Function: clamp the inner ring of a crossed roller bearing onto a robot joint's output flange, and pass the gear's torque on to that flange. Datum: the flange's hub face, measured towards the gear.
- The flange has a 16 mm spigot for centring, eight M5 threads on a 24 mm circle for screws of class 12.9, and two 3 mm pins on a 27 mm circle at 112.5° and 292.5° from a thread.
- The bearing's inner ring has a 40 mm bore and ends 3 mm beyond the hub face, to 0/-0.075 mm. Its rollers and outer ring begin at 48 mm diameter and must stay free.
- The gear's cup bears on the far side with a 32 mm boss. Outside that boss its thin wall lies only 0.5 mm further back. The boss must stand no more than 5 mm from the hub face, as the cup's open end has only 0.5 mm of room behind it.
- Peak torque and peak tilting moment: 107 N m each.
- Runs in grease. 2,000 a year.

A flat washer across the bearing would bend over its whole span. I turn a stepped disc from 7075 instead. Its thick middle, 39.8 mm across, enters the bearing's bore, and only a lip 2 mm thick reaches over the ring, out to 45 mm.

The tilting moment puts up to 4 × 107,000 / (π × 43²) = 74 N/mm on the lip, about 1.5 mm from its root. That gives 6 × 74 × 1.5 / 2² = 170 MPa, a third of what 7075 bears before it yields. But the clamping load comes on top.

The middle is 2.88 mm high against the ring's 3 mm. So the lip meets the ring first, with up to 0.12 mm open behind the disc for the ring's width tolerance. The screws then dish the disc until its middle rests on the hub face. It must rest there: they pull about 8 × 10 = 80 kN, and all of that on the lip would give 6 × 592 × 1.5 / 2² = 1,330 MPa.

With the disc resting at its bore, the lip still takes up to about 80 × (12 - 8) / (21.5 - 8) = 24 kN, or 400 MPa. With the tilting moment's 170 MPa fully on top, that is 570 MPa, and 7075 yields at about 500. So the lip is not yet proven: before the series, a first disc must be screwed down fully, loaded with the 107 N m tilting moment and measured for a lasting bend. The whole disc is 4.88 mm thick and is turned flat towards the gear. Dished by up to 0.12 mm, it still clears the cup's thin wall by nearly 0.4 mm. The 5.3 mm screw holes and the 3.03 mm pin holes leave 1 mm of metal between them.

The part in CadQuery (millimetres):

```python
"""Large clamp disc. It is drawn in its place in the joint: the flange's hub face is at z = -7, and the gear lies towards -Z."""

import cadquery as cq

SLIP = 0.03
NIP = 0.12  # the gap between disc and hub face when the lip first touches the bearing's inner ring; the M5 screws then close it
LEAD_IN = 0.3
CLEAR = {2: 2.2, 2.5: 2.7, 3: 3.2, 4: 4.3, 5: 5.3, 6: 6.6}

ROLLER_WIDTH = 8
PIN_ANGLES = (112.5, 292.5)

# The large joint module. Its axis is Z, the shells' seam is at 0, and the output faces up.
m = 3
count = 8
pin = 3
flange_foot = 3.5
roller_bore = 40
hub = 45
disc_thick = 2
plug = 3
boss = 32
spigot = 16
cup_m = 5
cup_pcd = 24

cover_top = flange_foot - 0.5 - m
roller_top = cover_top - 2
roller_foot = roller_top - ROLLER_WIDTH
hub_foot = roller_foot + plug
plug_top = hub_foot - NIP
cup_top = roller_foot - disc_thick

# Its thick middle enters the roller bearing's bore, so that only a short lip carries the tilting moment.
plug_r = roller_bore / 2 - 0.1
bore_r = (spigot + SLIP) / 2

disc = (
    cq.Workplane("XZ")
    .polyline([
        (bore_r, plug_top - LEAD_IN),
        (bore_r + LEAD_IN, plug_top),
        (plug_r - LEAD_IN, plug_top),
        (plug_r, plug_top - LEAD_IN),
        (plug_r, roller_foot),
        (hub / 2, roller_foot),
        (hub / 2, cup_top + LEAD_IN),
        (hub / 2 - LEAD_IN, cup_top),
        (bore_r, cup_top),
    ])
    .close()
    .revolve(360, (0, 0), (0, 1))
)

disc = (
    disc.faces(">Z").workplane(origin=(0, 0, plug_top))
    .polarArray(cup_pcd / 2, 0, 360, count)
    .hole(CLEAR[cup_m])
)

disc = (
    disc.faces(">Z").workplane(origin=(0, 0, plug_top))
    .polarArray((boss - pin - 2) / 2, PIN_ANGLES[0], 360, len(PIN_ANGLES))
    .hole(pin + SLIP)
)

result = disc
```
